We need a base that carries the guide shaft for the following side of a moving bridge on a measuring table. From the table's middle, the shaft's line lies at x = 673 mm and runs from y = -570 to 558 mm. Its support rail has a foot 38 mm wide, which must lie 12 mm above the table, with M4 screws 13 mm to each side of the line in eleven pairs at 101.6 mm, from y = -520 mm. The table offers 1/4-20 holes every 25.4 mm, one column of them at x = 698.5 mm and rows starting 12.7 mm from the middle. Up to 500 N rolls along the shaft. Keep between x = 630 and 750 mm. Twelve are made a year, for a room at 10 to 30 °C.

The support rail's screws don't match the table's grid, so the bar has to translate between the two patterns. It is milled from 6061 plate and faced on both sides, because the shaft can be no straighter than its seat.

- **Size:** 12 mm thick, 1128 mm long like the shaft, and 89 mm wide. It reaches 35 mm to one side of the shaft and 54 mm to the other, so the load stays well within its footprint.
- **Table bolts:** seven, in the column at x = 698.5 mm. Their 9.5 mm heads clear the rail's foot by 1.75 mm, so they can be tightened with the rail in place.
- **Rail screws:** 22 M4 threads go right through the plate.
- Two M5 jack holes stand beside each table bolt.

The part in CadQuery (millimetres):

```python
"""Passive bar: x = 0 is the shaft's line, y = 0 the table's middle, z = 0 the bar's top face, 12 mm above the table."""

import cadquery as cq


def about(half, middle=0):
    return (middle - half, middle + half)


def row(first, pitch, count):
    return tuple(first + k * pitch for k in range(count))


QUARTER = 6.35
CLEAR = {3: 3.4, 4: 4.5, 5: 5.5, 6: 6.6, QUARTER: 7, 8: 9}
GRID = 25.4
PLATE_T = 12
PASSIVE_X, PASSIVE_ENDS, PASSIVE_BAR, PASSIVE_JACKS = 673, (-570, 558), (638, 727), about(7)
PASSIVE_SCREWS = (27.5 * GRID, (-19.5 * GRID, *row(-14.5 * GRID, 7 * GRID, 6)))
SUPPORT_SCREWS = (about(13), row(-520, 4 * GRID, 11))


def make_passive_bar():
    x, ys = PASSIVE_SCREWS[0] - PASSIVE_X, PASSIVE_SCREWS[1]
    width = PASSIVE_BAR[1] - PASSIVE_BAR[0]
    length = PASSIVE_ENDS[1] - PASSIVE_ENDS[0]
    return (
        cq.Workplane("XY")
        .box(width, length, PLATE_T, centered=False)
        .translate((PASSIVE_BAR[0] - PASSIVE_X, PASSIVE_ENDS[0], -PLATE_T))
        .faces(">Z")
        .workplane(origin=(0, 0, 0))
        .pushPoints([(x, y) for y in ys])
        .hole(CLEAR[QUARTER])
        .pushPoints([(x + GRID / 2, y + d) for y in ys for d in PASSIVE_JACKS])
        .hole(5)
        .pushPoints([(sx, sy) for sx in SUPPORT_SCREWS[0] for sy in SUPPORT_SCREWS[1]])
        .hole(4)
    )


result = make_passive_bar()
```
